Design the piece that nods in the robot's wrist fork and holds the drive of the tool flange. Origin: where tilt and tool axes cross; forward is toward the tool.

- Fork: inner faces 97 mm each side, root 156 mm behind.
- Left: the drive hub, 70 mm across, ends 92 mm out, with a 0.2 mm diamond-coated friction shim on its end; five M12, grade 12.9, and a 10 mm dowel on a 47 mm circle.
- Right: a hollow trunnion, 70 mm across, also ends 92 mm out; six M6 on a 54 mm circle, at 42°, 97° and 152° to each side of straight back. Two motor cables come in through its 34 mm bore.
- Front: the reducer seats at 128 mm, with a 152 mm pilot 11 mm long and sixteen M8 on a 168 mm circle. Its gears reach back to 105 mm, within 53 mm radius.
- Motor: seats from behind at 86 mm; 110 mm spigot, four M8 on a 145 mm circle, flange 130 mm square, body 128 mm round.
- Rubber stops meet it 107 mm forward, 94.5 mm from the tool axis.
- Zero gauges: an 8 mm pin comes through the fork's right side, 76 mm forward and level with the tilt axis; another enters the ring from below, 119 mm forward and 22.5° to the right of straight down.

Torque at the hub peaks at 2,400 N m. The reducer needs oil ports, M16 × 1.5. 1,500 a year.

The motor has to lie between the two pivots, so the body becomes a ring in front with two cheeks running back past the motor. Ductile iron, sand cast over one core, makes it in one piece.

The cheeks stand 69 mm from the centre, 4 mm clear of the motor's flange, and end at 95 mm, 2 mm clear of the fork. Only the left one is driven. Its section of 25 × 108 mm carries 2,400 N m at about 49 MPa. The five M12, tightened to about 70 kN each, hold about 4,100 N m through the shim, whose friction is 0.5; on bare iron, at 0.15, they would slip at about 1,200 N m. Each cheek has a 70.08 mm recess, 3 mm deep, that centres its pivot; both are ground in line.

In the ring, a 152 mm bore takes the reducer. Behind it a 10 mm wall, with a 44 mm hole for the motor's gear, carries the motor and clears the reducer's gears by about 5 mm. The ring's rim, 94.5 mm in radius, is what the rubber stops meet.

A 34 mm hole and a groove about 20 mm wide in the right cheek lead the cables back behind the motor. One oil port opens on the right side, and one underneath, turned 22.5° aside to miss the stop.

CAD program (FreeCAD, mm):

```python
"""Tilt body. From the brief's origin, x points back, away from the tool, y to the right and z up."""

import math
import FreeCAD as App
import Part
from FreeCAD import Vector

O, X, Y, Z = Vector(0, 0, 0), Vector(1, 0, 0), Vector(0, 1, 0), Vector(0, 0, 1)
THREAD_PITCH = {8: 1.25}
DRILL_SIZE = {8: 6.8}


def across(at, way):
    """The placement at that is square to way."""
    x_dir = Y if abs(way.x) > 0.999 else X
    return App.Placement(at, App.Rotation(x_dir, way.cross(x_dir), way, "ZXY"))


def polar(radius, angle):
    return Vector(radius * math.cos(math.radians(angle)), radius * math.sin(math.radians(angle)), 0)


def ring(at, way, radius, count, start=0):
    """Points evenly spaced on a bolt circle."""
    return [across(at, way).multVec(polar(radius, start + 360 * k / count)) for k in range(count)]


def spots(y, *points):
    """Points of the side view at y."""
    return [Vector(p.x, y, p.y) for p in points]


def outline(points):
    """A face from corners (x, y) or (x, y, radius)."""
    corners = [Vector(p[0], p[1], 0) for p in points]
    edges, ends = [], []
    for k, point in enumerate(points):
        corner = corners[k]
        if len(point) > 2:
            back = (corners[k - 1] - corner).normalize()
            on = (corners[(k + 1) % len(points)] - corner).normalize()
            radius, half = point[2], back.getAngle(on) / 2
            reach = radius / math.tan(half)
            middle = corner + (back + on).normalize() * (radius / math.sin(half) - radius)
            ends.append((corner + back * reach, corner + on * reach))
        else:
            middle = None
            ends.append((corner, corner))
        edges.append(Part.Arc(ends[k][0], middle, ends[k][1]).toShape() if middle else None)
    path = []
    for k, arc in enumerate(edges):
        if arc:
            path.append(arc)
        path.append(Part.LineSegment(ends[k][1], ends[(k + 1) % len(ends)][0]).toShape())
    return Part.Face(Part.Wire(path))


def panel(centre, size, radius):
    (x, y), (w, h) = centre, size
    return outline([(x + w / 2 * s, y + h / 2 * t, radius) for s, t in ((-1, -1), (1, -1), (1, 1), (-1, 1))])


def pad(plane, face, length):
    """Extrudes a face from a plane."""
    return face.extrude(Z * length).transformed(plane.toMatrix())


def spin(profile, at=O, way=Z, seam=0):
    """Revolves corners (radius, height) about the axis through at."""
    face = outline(profile)
    face.rotate(O, X, 90)
    solid = face.revolve(O, Z, 360)
    turn = App.Placement(O, App.Rotation(Z, seam))
    return solid.transformed((across(at, way) * turn).toMatrix())


def seat(floor, way, d, depth, lead=0):
    """Round face or bore, with its lead-in chamfer."""
    r = d / 2
    wall = [(r, depth - lead), (r + 1.5 * lead, depth + lead / 2)] if lead else [(r, depth + 0.5)]
    return spin([(0, 0), (r, 0), *wall, (0, wall[-1][1])], floor, way, seam=37)


def flat(floor, way, size, depth, corner=10):
    """Rectangular face or pocket."""
    return pad(across(floor, way), panel((0, 0), size, corner), depth + 0.5)


def holes(mouths, way, d, depth, kind="tapped", sink=None):
    """Tapped, tapped through or reamed holes."""
    r = d / 2
    if kind == "tapped":
        core, deep = DRILL_SIZE[d] / 2, depth + 3 * THREAD_PITCH[d]
        tip = [(0, -deep - 0.6 * core), (core, -deep), (core, -depth)]
    elif kind == "reamed":
        tip = [(0, -depth - 0.6 * (d - 0.2) / 2)]
    else:
        tip = [(0, -depth)]
    mouth = [(r, -sink[1]), (sink[0] / 2, -sink[1]), (sink[0] / 2, 1)] if sink else [(r, 1)]
    profile = [*tip, (r, -depth), *mouth, (0, 1)]
    return [spin(profile, at, way) for at in mouths]


STOCK, DRAFT = 3, 1.5
PILOT_PLAY = 0.08
TOOL_MOTOR_PILOT, TOOL_MOTOR_BOLT_R = 110, 72.5
REDUCER_6_CASE, REDUCER_6_CASE_BOLTS = 152, (84, 16)
CASE_TURN = 11.25
TILT_BEARING = (70, 100, 20)
TILT_RIM = (-107, 94.5)
TILT_HALF, TILT_CHEEK, TILT_CHEEK_R, TILT_FRONT, TILT_BACK = 95, 69, 52, -128, -86
TILT_FRONT_FACE = seat(X * TILT_FRONT, -X, 204, STOCK)
TILT_BORE = seat(X * -114, -X, REDUCER_6_CASE, 14, 1)
MOTOR_6_PAD = flat(X * TILT_BACK, X, (132, 200), STOCK)
MOTOR_6_PILOT = seat(X * (TILT_BACK - 4), X, TOOL_MOTOR_PILOT, 4)
TILT_SIDE_FACES = [flat(Vector(-50, TILT_HALF * s, 0), Y * s, (230, 150), STOCK + 6) for s in (-1, 1)]
TILT_PILOTS = [seat(Y * ((TILT_HALF - 3) * s), Y * s, TILT_BEARING[0] + PILOT_PLAY, 3, 0.5) for s in (-1, 1)]
TILT_CABLE_WAY = seat(Y * (TILT_CHEEK - 1), Y, 34, 24)
CABLE_GROOVE = (86, 20)  # y of its floor, and its width: it leads the cables of motor 6 from the trunnion to the motor's back
TILT_PLUG = holes([Vector(-101, TILT_HALF, 0)], Y, 16, 42, "tapped through", (24, 5))
TILT_UNDER = App.Rotation(X, 22.5).multVec(-Z)  # beside the place that meets the lower damper
TILT_DRAIN = holes([X * -101 + TILT_UNDER * TILT_RIM[1]], TILT_UNDER, 16, 42, "tapped through")
TILT_CASE_BOLTS = holes(ring(X * TILT_FRONT, X, *REDUCER_6_CASE_BOLTS, CASE_TURN), -X, 8, 20)
MOTOR_6_SCREWS = holes(ring(X * TILT_BACK, X, TOOL_MOTOR_BOLT_R, 4, 45), X, 8, 15)
HUB_RING, TRUNNION_RING = ring(O, Z, 23.5, 6), [polar(27, a * s) for s in (-1, 1) for a in (42, 97, 152)]
TILT_HUB_SCREWS = holes(spots(3 - TILT_HALF, *HUB_RING[1:]), -Y, 12, 24, "tapped through")
TILT_HUB_DOWEL = holes(spots(3 - TILT_HALF, HUB_RING[0]), -Y, 10, 14, "reamed")
TILT_TRUNNION_SCREWS = holes(spots(TILT_HALF - 3, *TRUNNION_RING), Y, 6, 24, "tapped through")
ZERO_5 = Vector(-76, 0, 0)
ZERO_HOLES = [
    *holes(spots(TILT_HALF, ZERO_5), Y, 8, 12, "reamed"),
    *holes([X * -119 + TILT_UNDER * 94], TILT_UNDER, 8, 8, "reamed"),
]


def cheek_profile():
    """Side view of the cheeks: a round end with straight flanks tangent to it."""
    lean = math.atan2(57, -100) - math.acos(TILT_CHEEK_R / math.hypot(100, 57))
    top = polar(TILT_CHEEK_R, math.degrees(lean))
    bottom = Vector(top.x, -top.y, 0)
    arc = Part.Arc(bottom, Vector(TILT_CHEEK_R, 0, 0), top).toShape()
    flanks = Part.makePolygon([top, Vector(-100, 57, 0), Vector(-120, 56, 0), Vector(-120, -56, 0), Vector(-100, -57, 0), bottom])
    return Part.Face(Part.Wire([arc] + flanks.Edges))


def cable_groove():
    length = TILT_CHEEK_R + 1
    inset = length * math.tan(math.radians(DRAFT))
    centre, w, h = (CABLE_GROOVE[0] - 15, 0), 32, CABLE_GROOVE[1] + 2
    wide = panel(centre, (w, h), 6).OuterWire
    narrow = panel(centre, (w - 2 * inset, h - 2 * inset), 6 - inset).OuterWire
    narrow.translate(Z * -length)
    return Part.makeLoft([wide, narrow], True, True).transformed(across(X * length, X).toMatrix())


def tilt_body_skin():
    low = across(Z * -80, Z)
    cheeks = pad(across(Y * 110, -Y), cheek_profile(), 220)
    cheeks = cheeks.common(pad(low, outline([(-125, -80), (-100, -TILT_HALF - STOCK - 3), (60, -TILT_HALF - STOCK), (60, TILT_HALF + STOCK), (-100, TILT_HALF + STOCK + 3), (-125, 80)]), 160))
    cheeks = cheeks.cut(pad(low, outline([(TILT_BACK, -TILT_CHEEK), (70, -TILT_CHEEK - 3), (70, TILT_CHEEK + 3), (TILT_BACK, TILT_CHEEK)]), 160))
    cheeks = cheeks.cut(cable_groove())
    drum = spin(((0, TILT_FRONT - STOCK), (93.5, TILT_FRONT - STOCK), (TILT_RIM[1], -100), (94, TILT_BACK + STOCK), (0, TILT_BACK + STOCK)), way=X, seam=20)
    return drum.fuse(cheeks).removeSplitter()


def tilt_body_rooms():
    return spin(((0, -180), (73, -180), (73, -113), (58, -111), (56, -100, 4), (22, -100), (22, -60), (0, -60)), way=X)


body = tilt_body_skin().cut(tilt_body_rooms())
body = body.cut([TILT_FRONT_FACE, TILT_BORE, MOTOR_6_PAD, MOTOR_6_PILOT, *TILT_SIDE_FACES, *TILT_PILOTS, TILT_CABLE_WAY])
body = body.cut([*TILT_CASE_BOLTS, *MOTOR_6_SCREWS, *TILT_HUB_SCREWS, *TILT_HUB_DOWEL, *TILT_TRUNNION_SCREWS, *TILT_PLUG, *TILT_DRAIN, *ZERO_HOLES])

result = body
Part.show(result)
```
